In a friction drive, a sprung lever presses a roller against a steel strip. The lever needs a pivot that stands up from a plate.

- Plate: steel, 5 mm thick, with a 6.6 mm hole; a tool can reach it from behind.
- Lever: 11 mm thick round the pivot, with two plastic bushes of 12 mm bore. Their flanges are 1 mm thick and 20 mm across, one on each face.
- End play of the lever: 0.1 to 0.3 mm.
- Loads: 250 N across the pivot, and a tilting moment of 3.5 N m at the plate, as the roller sits high. The lever swings 2.4 degrees each way.
- A cover lies 18 mm above the plate.
- Four a year.

The pivot stands on one foot, so the joint at the plate matters most. It seats with its whole end face and is pulled down by an M6 screw from behind. At about 5 kN of clamping, that ring of contact opens only at 5,000 N x 1.9 mm = 9.5 N m, well above 3.5.

The shank is 11.97 mm, to run in the bushes, and 13.2 mm long: 11 for the lever, 2 for the flanges and 0.2 of play. The lever therefore stays free however hard the screw is tightened. A head 20 mm across covers the upper flange; at 3 mm thick it ends 16.2 mm up, under the cover.

Bending at the threaded root is 22 MPa, so free-cutting steel is enough, and it turns and taps quickly. The end is faced after parting, because length sets the play. It is blackened.

CAD program (CadQuery, mm):

```python
"""Rocker pin."""

import math
import cadquery as cq


def tan(angle):
    return math.tan(math.radians(angle))


POST_D = 12
POST_HEAD = (20, 3)
POST_THREAD = 11
BUSH_T, END_PLAY = 1, 0.2  # a bush's flange
ROCKER_HUB = 11
ROCKER_PIN_L = ROCKER_HUB + 2 * BUSH_T + END_PLAY
PITCH = {3: 0.5, 4: 0.7, 5: 0.8, 6: 1, 8: 1.25, 12: 1.75}
LEAD_IN = 0.3  # chamfer of shaft ends


def tapped(d, depth):
    """The room of a blind tapped hole, down from z = 0: thread, core hole and drill point."""
    core, floor = (d - PITCH[d]) / 2, depth + 1.6 * PITCH[d]
    return (
        cq.Workplane("XZ")
        .polyline([(0, 0), (d / 2, 0), (d / 2, -depth), (core, -depth), (core, -floor), (0, -floor - core / tan(59))])
        .close()
        .revolve(360, (0, 0, 0), (0, 1, 0))
    )


def headed_post(length):
    """It seats with its whole end face on z = 0, and is screwed on from behind."""
    head_d, head_t = POST_HEAD
    return (
        cq.Workplane("XY")
        .circle((POST_D - 0.03) / 2)
        .extrude(length)
        .faces("<Z")
        .edges()
        .chamfer(LEAD_IN)
        .union(cq.Workplane("XY", origin=(0, 0, length)).circle(head_d / 2).extrude(head_t))
        .faces(">Z")
        .edges()
        .chamfer(LEAD_IN)
        .cut(tapped(6, POST_THREAD).rotate((0, 0, 0), (1, 0, 0), 180))
    )


result = headed_post(ROCKER_PIN_L)
```
